Body of a self-sealing outlet coupling for helium at 25 bar. Distances run outwards from the flat face of the vessel's head.

- **Port:** 7/8-20 UNEF, threaded 17 mm deep. An O-ring lies in a counterbore 26.5 mm wide, which the body must cover. Tightened to 60 N m with a 30 mm socket.
- **Hose:** a 1-20 UNEF nut draws the hose half against a joint face at 19.5 mm.
- **Gasket:** 21.6 × 18.6 × 2.5 mm, held in the joint face and squeezed by about a quarter.
- **Hose valve:** a 16.2 mm sleeve stops on a face at 17.6 mm. A 12 mm stem head passes through.
- **Poppet:** 14.8 mm wide, moves 6.5 mm inwards. It closes on a cone at 30° to the axis, 12.6 mm wide at 15.6 mm.
- **Spring retainer:** 18 mm wide, pressed in from the inner end, from -14 to -10 mm.
- **Environment:** damp room air outside.

Everything here is round except the spanner flats, so the body is turned from 30 mm hexagon bar. Leaded free-cutting steel turns quickly, and zinc plating protects it from damp air.

The hexagon is 6 mm thick and laps the O-ring's counterbore by 1.75 mm a side. Inside, a 17 mm chamber lets gas flow round the poppet, and a step up to 18 mm stops the retainer.

The weakest section is the relief behind the port thread, 20.4 mm outside over the 17 mm chamber. At 60 N m the thread pulls with about 60,000 / (0.2 × 22.2) = 13.5 kN, or 135 MPa on 100 mm². Drawn bar bears that well.

The gasket's recess is 21.2 mm wide, so the oversize ring stays in. Its 1.9 mm depth squeezes the rubber by 24% when the metal faces meet. Reliefs 2.5 mm wide let both threads run out cleanly.

CAD program (build123d, mm):

```python
"""Male body."""

from math import radians, tan
from build123d import *

THREAD_D = 25.4
STUD_D = 22.225
HEX_AF, HEX_T, HEX_TURNED_D, LEAD_IN, BREAK = 30, 6, 34, 0.9, 0.3
STUD_L = 14
UNDERCUT_W = 2.5
NECK_D = 20.4
UNDERCUT_D = 23.6
RETAINER_D = 18
RETAINER_T = 4
CHAMBER_D = 17
THROAT_D = 12.6
THROAT_L = 2
GASKET_SEAT_D = 21.2
GASKET_DEPTH = 1.9
SEAT_ANGLE = 30
MALE_TIP = 19.5
SEAT_SLOPE = 1 / tan(radians(SEAT_ANGLE))
RETAINER_Z = RETAINER_T - STUD_L
THROAT_Z = MALE_TIP - GASKET_DEPTH
SEAT_Z = THROAT_Z - THROAT_L


def cone(d, z, to_d, way=-1):
    """The ends of a cone, as (diameter, z); it runs 'way' along z for each millimetre of radius."""
    return [(d, z), (to_d, z + way * abs(to_d - d) / 2)]


STUD = [*cone(STUD_D - 2 * LEAD_IN, -STUD_L, STUD_D, 1), (STUD_D, -UNDERCUT_W), (NECK_D, -UNDERCUT_W), (NECK_D, 0)]
RETAINER_SEAT = [*cone(RETAINER_D + 2 * BREAK, -STUD_L, RETAINER_D, 1), (RETAINER_D, RETAINER_Z)]
MALE_NOSE = [*cone(THREAD_D - 2 * LEAD_IN, MALE_TIP, THREAD_D), (THREAD_D, HEX_T + UNDERCUT_W),
             (UNDERCUT_D, HEX_T + UNDERCUT_W), (UNDERCUT_D, HEX_T)]
MALE_BORE = [*RETAINER_SEAT, (CHAMBER_D, RETAINER_Z), *cone(THROAT_D, SEAT_Z, CHAMBER_D, -SEAT_SLOPE)[::-1]]
GASKET_SEAT = [(GASKET_SEAT_D, MALE_TIP), (GASKET_SEAT_D, THROAT_Z), *cone(THROAT_D + BREAK, THROAT_Z, THROAT_D)]
HEX_CHAMFER = (HEX_TURNED_D - HEX_AF) / 2 * tan(radians(30))


def half_section(contour):
    """The face between a turned contour and its axis."""
    points = [(0, contour[0][1]), *contour, (0, contour[-1][1])]
    return Face(Wire.make_polygon([(d / 2, 0, z) for d, z in points]))


def hexagon(bottom, top):
    """Spanner flats, their corners turned off and chamfered on top."""
    with BuildPart() as part:
        with BuildSketch(Plane.XY.offset(bottom)):
            RegularPolygon(HEX_AF / 2, 6, major_radius=False)
        extrude(amount=top - bottom)
        revolve(half_section([(HEX_TURNED_D, bottom), (HEX_TURNED_D, top - HEX_CHAMFER), (HEX_AF - BREAK, top)]), mode=Mode.INTERSECT)
    return part.part


with BuildPart() as part:
    revolve(half_section(STUD + MALE_NOSE[::-1]))
    add(hexagon(0, HEX_T))
    revolve(half_section(MALE_BORE + GASKET_SEAT[::-1]), mode=Mode.SUBTRACT)

result = part.part
```
